Behind the suction mouth of a pool robot a flexible blade has to hold dirt back, so that the mouth can take it in. It fits a channel in the underside of the floor pan, 200.4 mm long and 3 mm wide, narrowing to 2.8 mm at its roof. Measured up from the pool floor, the pan's underside is at 12 mm and the channel's roof at 19 mm. The roof is 2.4 mm thick and has four slots, 10.2 × 2.7 mm, at 26 and 78 mm either side of the middle; 25 mm above it is free. The blade should end less than 4 mm above the pool floor without rubbing, give way to steps and fittings, and be replaceable by hand. It lives in chlorinated water; 20,000 are needed a year.

A blade that must bend over steps and last in chlorine suits EPDM. Every feature can lie in one plane, so it is die cut from 2.5 mm sheet, which slips into the 2.8 mm end of the channel.

The blade is 200 mm long and runs from the channel's roof down to 2 mm above the pool floor, so 10 mm hangs free below the pan. Four tabs, 10 mm wide, go up through the slots. Above the roof each widens to 11.6 mm, 0.7 mm more than the slot on either side, and then tapers to 7 mm. The corners of the barbs are sharp. Rounded to 0.5 mm like the others, they would reach only 11.0 mm, 0.4 mm more than the slot on either side, and on the barb's 0.8 mm step two such roundings would overlap and leave a notch too fine for a die. The narrow tip enters easily, but when the tab's flanks meet the slot only 1.1 mm of it would stand above the roof, too little to pull by hand. So each tip runs on in a tail 7 mm wide and 15 mm long, of which 16 mm with the tip then stands above the roof; a pull on it from above draws the barbs through. In the fitted blade the tails end 20 mm above the roof, within the 25 mm that are free. The necks are 2.5 mm long for the 2.4 mm roof, so the blade sits up against it without screws or glue.

The part in build123d (millimetres):

```python
"""Scraper."""

import math
from functools import cache
from build123d import *

TUB_WALL = 3
TUB_FLOOR = 12
SCRAPER_L = 200
SCRAPER_T = 2.5
SCRAPER_GRIP = 7
SCRAPER_TABS = (26, 78)
TAB_W = 10


def tan(angle):
    return math.tan(math.radians(angle))


def both(half):
    """A closed outline from its half at +y."""
    return [*half, *[(p[0], -p[1], *p[2:]) for p in half[::-1] if p[1]]]


def outline(points, r=0.0, grow=0.0, z=0.0):
    """A polygon moved outward by grow, with corners of radius r; a point may carry a radius of its own. Any radius but 0 is made at least 0.5."""
    spots = [Vector(p[0], p[1], z) for p in points]
    hand = math.copysign(1, sum(a.X * b.Y - a.Y * b.X for a, b in zip(spots, spots[1:] + spots[:1])))
    corners = []
    for k, p in enumerate(spots):
        a, b = (p - spots[k - 1]).normalized(), (spots[(k + 1) % len(spots)] - p).normalized()
        p += Vector(a.Y + b.Y, -a.X - b.X) * (hand * grow / (1 + a.dot(b)))
        radius = points[k][2] if len(points[k]) > 2 else r
        if radius:
            radius = max(radius + grow * math.copysign(1, hand * a.cross(b).Z), 0.5)
        half = math.acos(a.dot(b)) / 2
        run = radius * math.tan(half)
        corners.append((p - a * run, p + (b - a).normalized() * radius * (1 / math.cos(half) - 1), p + b * run))
    edges = []
    for k, (start, middle, end) in enumerate(corners):
        if (end - start).length > 1e-6:
            edges.append(Edge.make_three_point_arc(start, middle, end))
        edges.append(Edge.make_line(end, corners[(k + 1) % len(corners)][0]))
    return Wire(edges)


def prism(points, z0, z1, draft=0.0, r=0.0, grow=0.0, on=Plane.XY):
    """An outline at z0 drawn to z1, leaning in by the draft."""
    foot = outline(points, r, grow, z0)
    if draft:
        return on.location * Solid.make_loft([foot, outline(points, r, grow - abs(z1 - z0) * tan(draft), z1)], ruled=True)
    return on.location * Solid.extrude(Face(foot), (0, 0, z1 - z0))


def scraper_outline():
    """A blade with arrow-headed tabs, which are pulled by their tails through the roof of its channel; x is the height."""
    top, neck = TUB_FLOOR + SCRAPER_GRIP, TAB_W / 2
    catch = top + 0.8 * TUB_WALL + 0.1
    tab = [(top, neck), (catch, neck, 0), (catch, neck + 0.8, 0), (catch + 5, neck - 1.5), (catch + 20, neck - 1.5)]  # the barb's corners are sharp
    return both([(2, SCRAPER_L / 2), (top, SCRAPER_L / 2), *[(p[0], y + p[1], *p[2:]) for y in SCRAPER_TABS[::-1] for p in both(tab)]])


@cache
def make_scraper():
    with BuildPart() as scraper:
        add(prism(scraper_outline(), 0, SCRAPER_T, r=0.2))
    return scraper.part


result = make_scraper()
```
